- Covers the power connection on a motor's flat top, to IP65, and anchors the cable. 60,000 a year.
- Datum: the cap's front edge, x = 0 toward the back; y from the centreline; z from its rim, 1.0 mm above the motor.
- A 1.5 mm sponge gasket lies between, to be squeezed to that 1.0 mm.
- Motor: M3 threads at (12.7, ±14); a window centred at (18.2, 0), 9 mm along x and 12 along y, where a plug and looped wires come up; an earth screw with its lug at (24, 10.5), 3.7 mm high. A joint in the housing crosses at x = 30, and the seal must close ahead of it. Another cover begins at x = 35.
- Cable: 6.8 mm, leaving forward at z = 5, in a rubber bush with a sleeve 9.1 x 2.5 and a collar 9.8 x 1.5.
- Behind the bush: a flange 12.4 wide, 9.6 high and 0.9 thick, then a loose keeper plate 15.4 wide and 1.5 thick. Together they take pull, push and twist.
- Height limit z = 12. Moulds may have one slide.

The cap needs a sealed rim, room for wires and a set of grooves for the cable's anchor, all in one piece. Moulded glass-filled PBT gives these and insulates. The grooves run up from the rim, so they draw with the core. Only the cable's hole needs the slide.

The body is 32.5 x 35 mm and 12 high. The front wall is 3 mm, enough for the bush's sleeve. Behind it, stepped slots hold the collar, the flange and the keeper in turn. The flange's straight sides stop twist.

The back wall is 4.4 mm thick and starts at x = 28.1. Its gasket therefore has 1.9 mm on the motor before the joint at x = 30.

The screws sit in side recesses, on seats 4.8 mm above the rim. Round each, a 5.4 mm collar reaches 1 mm below the rim and bottoms on the motor, so tightening can't crush the gasket.

The model, in FreeCAD:

```python
"""Power lead cap."""

import math

import FreeCAD as App
import Part
from FreeCAD import Vector

SQUARE = 80
M3_CLEAR = 3.4
GASKET_T, GASKET_SQUEEZE = 1.5, 0.5  # closed-cell sponge, which takes up the sheet's tolerance and a warped rim
GASKET_GAP = GASKET_T - GASKET_SQUEEZE
STOP_D = 5.4
MOULD_DRAFT = 0.6
WALL = 2
CAP_L = 32.5
CAP_W = 35
CAP_TOP = 53
CAP_FOOT = SQUARE / 2 + GASKET_GAP
CAP_H, CAP_CREASE = CAP_TOP - CAP_FOOT, 5.5
CAP_TOP_L, CAP_TOP_W, CAP_CORNER = 25.5, 28.5, 1.8
CAP_FRONT_T, CAP_BACK_T = 3, 4.4  # the thick back wall closes the seal on the frame, ahead of the bracket's joint
CAP_SCREW_AT, CAP_RECESS_W, CAP_SCREW_SEAT = (12.7, 14), 6.6, 4.8
LEAD_H = 5
LEAD_HOLE = 8.6
BUSH_COLLAR_D = 9.8
BUSH_COLLAR_L = 1.5
FERRULE_FLANGE = (9.6, 12.4, 0.9)
ANCHOR_PLAY = 0.1
KEEPER_W, KEEPER_T = 15.4, 1.5
CAP_SCREWS = [(CAP_SCREW_AT[0], side * CAP_SCREW_AT[1]) for side in (1, -1)]
EDGE_R = 0.002  # an all but sharp edge at the foot, which the draft rounds as it rises


def lean(height, degrees):
    return height * math.tan(math.radians(degrees))


def outline(corners, z, inset=0.0):
    """A closed wire at height z through square corners (x, y, radius), given anticlockwise, moved inwards by inset."""
    bends = []
    for i, (x, y, r) in enumerate(corners):
        last, following = corners[i - 1], corners[(i + 1) % len(corners)]
        before = Vector(last[0] - x, last[1] - y, 0).normalize()
        after = Vector(following[0] - x, following[1] - y, 0).normalize()
        if after.cross(before).z > 0:
            point = Vector(x, y, z) + (before + after) * inset
            radius = r - inset if r else 0
        else:
            point = Vector(x, y, z) - (before + after) * inset
            radius = r + inset
        middle = point + (before + after) * (radius * (1 - math.sqrt(0.5)))
        bends.append((point + before * radius, middle, point + after * radius, radius))
    edges = []
    for i, (start, middle, end, radius) in enumerate(bends):
        if radius:
            edges.append(Part.Arc(start, middle, end).toShape())
        edges.append(Part.LineSegment(end, bends[(i + 1) % len(bends)][0]).toShape())
    return Part.Wire(edges)


def rounded_rectangle(x1, y1, x2, y2, r):
    return [(x1, y1, r), (x2, y1, r), (x2, y2, r), (x1, y2, r)]


def drafted(corners, z, height, degrees):
    """A solid from z over height (down if negative), which narrows by the draft."""
    return Part.makeLoft([outline(corners, z), outline(corners, z + height, lean(abs(height), degrees))], True, True)


def cap_body(wall=0.0):
    """The power lead cap's outside, or with a wall the room inside it; x runs back from its front face."""
    slim = lean(CAP_CREASE, 1)
    rows = [(0, 0, CAP_L, CAP_W), (CAP_CREASE - wall / 3, slim, CAP_L - slim, CAP_W - 2 * slim), (CAP_H - wall, 2 * slim, CAP_TOP_L + 0.6 * wall, CAP_TOP_W + 0.7 * wall)]
    wires = []
    for height, front, back, width in rows:
        half = width / 2 - wall
        wires.append(outline(rounded_rectangle(front + wall, -half, back - wall, half, CAP_CORNER), height))
    return Part.makeLoft(wires, True, True)


FERRULE_AT = CAP_FRONT_T + BUSH_COLLAR_L  # in the power lead cap
KEEPER_AT = FERRULE_AT + FERRULE_FLANGE[2] + ANCHOR_PLAY


def cap_inside():
    """The room under the power lead cap, less its screw bosses, its thick walls and the steps that hold the bush's collar, the ferrule's flange and the keeper."""
    slope = lean(CAP_H, MOULD_DRAFT)
    collar, flange, keeper = (width / 2 + slope + 0.05 for width in (BUSH_COLLAR_D, FERRULE_FLANGE[1], KEEPER_W))
    groove_end, boss = KEEPER_AT + KEEPER_T + ANCHOR_PLAY + slope, CAP_RECESS_W / 2 + WALL - 0.5
    steps = [
        (CAP_FRONT_T - slope, collar, 0),
        (FERRULE_AT - slope, collar, EDGE_R),
        (FERRULE_AT - slope, flange, 0),
        (KEEPER_AT - slope, flange, EDGE_R),
        (KEEPER_AT - slope, keeper, 0),
        (groove_end, keeper, 0),
        (groove_end, flange, EDGE_R),
        (groove_end + WALL, flange, EDGE_R),
        (groove_end + WALL, CAP_SCREW_AT[1] - boss, 0),
        (CAP_SCREW_AT[0] + boss, CAP_SCREW_AT[1] - boss, boss - 0.5),
        (CAP_SCREW_AT[0] + boss, CAP_W, 0),
        (CAP_L - CAP_BACK_T, CAP_W, 0),
    ]
    room = drafted([(x, -y, r) for x, y, r in steps] + steps[::-1], 0, CAP_H, MOULD_DRAFT)
    cores = []  # the front corners are cored
    for side in (1, -1):
        low, high = sorted((side * (keeper + WALL), side * (keeper + WALL + CAP_W)))
        cores.append(drafted(rounded_rectangle(WALL + 0.5, low, CAP_SCREW_AT[0] - boss, high, 1), 0, CAP_H, MOULD_DRAFT))
    return room.fuse(cores).common(cap_body(WALL))


cap = cap_body()
cap = cap.makeFillet(0.6, [e for e in cap.Edges if e.CenterOfMass.z > CAP_H - 0.001])
cap = cap.cut(cap_inside())

for x, y in CAP_SCREWS:
    middle = y + math.copysign(5 - CAP_RECESS_W / 2, y)
    half = CAP_RECESS_W / 2 + 0.1
    recess = rounded_rectangle(x - half, middle - 5.1, x + half, middle + 5.1, 2.4)
    cap = cap.cut(drafted(recess, CAP_H, CAP_SCREW_SEAT - CAP_H, 1))

stops = [Part.makeCone(STOP_D / 2 - 0.05, STOP_D / 2, GASKET_GAP, Vector(x, y, -GASKET_GAP)) for x, y in CAP_SCREWS]
cap = cap.fuse(stops).removeSplitter()

for x, y in CAP_SCREWS:
    cap = cap.cut(Part.makeCone(M3_CLEAR / 2 + 0.1, M3_CLEAR / 2, CAP_SCREW_SEAT + GASKET_GAP, Vector(x, y, -GASKET_GAP)))
cap = cap.cut(Part.makeCone(LEAD_HOLE / 2 + 0.05, LEAD_HOLE / 2 - 0.05, FERRULE_AT, Vector(0, 0, LEAD_H), Vector(1, 0, 0)))

result = cap
Part.show(result)
```
